The drum covers the wheeled base of a greeting robot and carries its range sensors. It bears none of the robot's weight.

Heights are from the floor, radii from the vertical axis, angles from the front toward the robot's left.

- It rests on a deck at 292.1 mm: six M5 threads at radius 190, at ±20°, ±90° and ±135°. Fittings on the deck reach radius 178.
- The body's skirt, radius 216, stands over it from 296 mm up.
- Inside, a roller under the nose reaches radius 228, 42 to 69 mm up. The rim stays at least 35 mm up.
- Everything more than 188 mm behind the axis is a separate door.
- Sensors with two 16 mm cans, 26 apart: at 194 mm height every 30° except 150° to 210°, and one at 0°, 73 mm. Each is held by two 6 mm posts, which come through the wall between the cans, one above the other, 13 apart.
- Two 8 mm lenses, 20 apart: 0°, 131 mm. Sensor pods: ±30°, 74 mm, each with two 2.9 mm screws side by side, 41 apart, and a 16.5 mm way for its leads, 5 mm below the middle. M16 socket: 105°, 86 mm.
- Painted gloss outside; 50 a year.

At 50 a year, a large round cover is a job for vacuum forming. ABS forms deep and takes paint. I form it in a hollow tool, so the visible outside takes the tool's shape and the thickness scatter goes inward.

The side leans 1.1° for release, from 236.7 mm radius at the shoulder's height to 241 mm at the rim, 42 mm up. With a 3.9 mm wall the rim's inside is at 237 mm, 9 mm clear of the roller. The shoulder has a 45 mm blend, because a tight corner in a hollow tool is where the sheet stretches thinnest.

On top a flat flange runs in to radius 180. It clears the deck fittings by 2 mm and gives the six screws their seat under the skirt. The sensor holes are cut 0.5 mm larger than the cans, which then find their place without strain. The back is cut off at 187.7 mm, which leaves the drum's half of the door gap.

The part in OpenSCAD (millimetres):

```openscad
// Drum.

$fn = 96;

DRUM_WALL = 3.9;
CLEAR_3 = 3.4;
CLEAR_5 = 5.5;
FAR = 600;
DRUM_R = 241;
DRUM_LOW = 42;
DRUM_TOP = 296;
DRUM_OPENING = 360;
DRUM_DRAFT = 1.1;
DRUM_SHOULDER = 266;
DRUM_RIM_R = 220;
DRUM_SCREW_R = 190;
DRUM_SCREW_ANGLES = [0, 45, 135, 180, 250, 290];  // degrees from +x, the robot's left, toward its back
SONARS = [for (k = [0:11]) [30 * k, 194], [0, 73]];  // degrees from the front, height
DOOR_Y = 188;
LOW_PODS = [[-30, 74], [30, 74]];
FRONT_PLATE = [0, 131];
CHARGE_SOCKET = [105, 86];
CAN_D = 16;
CAN_PITCH = 26;
LENS_D = 8;
LENS_PITCH = 20;
LOW_POD_SCREW = 20.5;
SONAR_SCREWS = [[0, -6.5], [0, 6.5]];
SONAR_POST = 6;
LOW_POD_WAY = [0, -5];
SEAM = 0.3;

function pair(pitch, y = 0) = [[-pitch / 2, y], [pitch / 2, y]];

function drum_radius(z) = DRUM_R - (z - DRUM_LOW) * tan(DRUM_DRAFT);

// The arc that rounds corner p between a and b, counterclockwise.
function rounded(a, p, b, radius, steps = 16) =
    let (
        u = (a - p) / norm(a - p),
        v = (b - p) / norm(b - p),
        half = acos(u * v) / 2,
        centre = p + (u + v) / norm(u + v) * radius / sin(half),
        start = atan2(u[0], -u[1]),
        turn = 180 - 2 * half
    )
    [for (i = [0:steps])
        let (t = start + turn * i / steps)
        centre + radius * [cos(t), sin(t)]];

// Cylinders at points of the XY plane, from low to high.
module hole(d, low = -FAR, high = FAR, at = [[0, 0]]) {
    for (p = at)
        translate([p[0], p[1], low])
            cylinder(d = d, h = high - low);
}

// A place on the drum's wall, with z outward and y up.
module on_drum(spot) {
    rotate([0, 0, spot[0]])
        translate([0, -drum_radius(spot[1]), spot[1]])
            rotate([90 - DRUM_DRAFT, 0, 0])
                children();
}

module drum_outline() {
    low = DRUM_LOW - 15;
    foot = [drum_radius(low), low];
    shoulder = [drum_radius(DRUM_SHOULDER), DRUM_SHOULDER];
    rim = [DRUM_RIM_R, DRUM_TOP];
    top = [0, DRUM_TOP];
    polygon(concat(
        [[0, low], foot],
        rounded(foot, shoulder, rim, 45),
        rounded(shoulder, rim, top, 8),
        [top]
    ));
}

// The wall, open below DRUM_LOW and inside DRUM_OPENING.
module drum_skin() {
    rotate_extrude($fn = 360)
        intersection() {
            difference() {
                drum_outline();
                offset(delta = -DRUM_WALL) drum_outline();
            }
            translate([DRUM_OPENING / 2, DRUM_LOW]) square(FAR);
        }
}

difference() {
    drum_skin();

    hole(CLEAR_5, at = [for (a = DRUM_SCREW_ANGLES) DRUM_SCREW_R * [cos(a), sin(a)]]);

    for (spot = SONARS)
        on_drum(spot) {
            hole(CAN_D + 0.5, -8, 2, pair(CAN_PITCH));
            hole(SONAR_POST + 0.5, -8, 2, SONAR_SCREWS);
        }

    for (spot = LOW_PODS)
        on_drum(spot) {
            hole(CLEAR_3, -8, 2, pair(2 * LOW_POD_SCREW));
            hole(CAN_D + 0.5, -8, 2, [LOW_POD_WAY]);
        }

    on_drum(FRONT_PLATE) hole(LENS_D + 0.5, -8, 2, pair(LENS_PITCH));
    on_drum(CHARGE_SOCKET) hole(16.5, -8, 2);  // GX16 panel socket

    // room for the door
    translate([-FAR, DOOR_Y - SEAM, -FAR]) cube(2 * FAR);
}
```
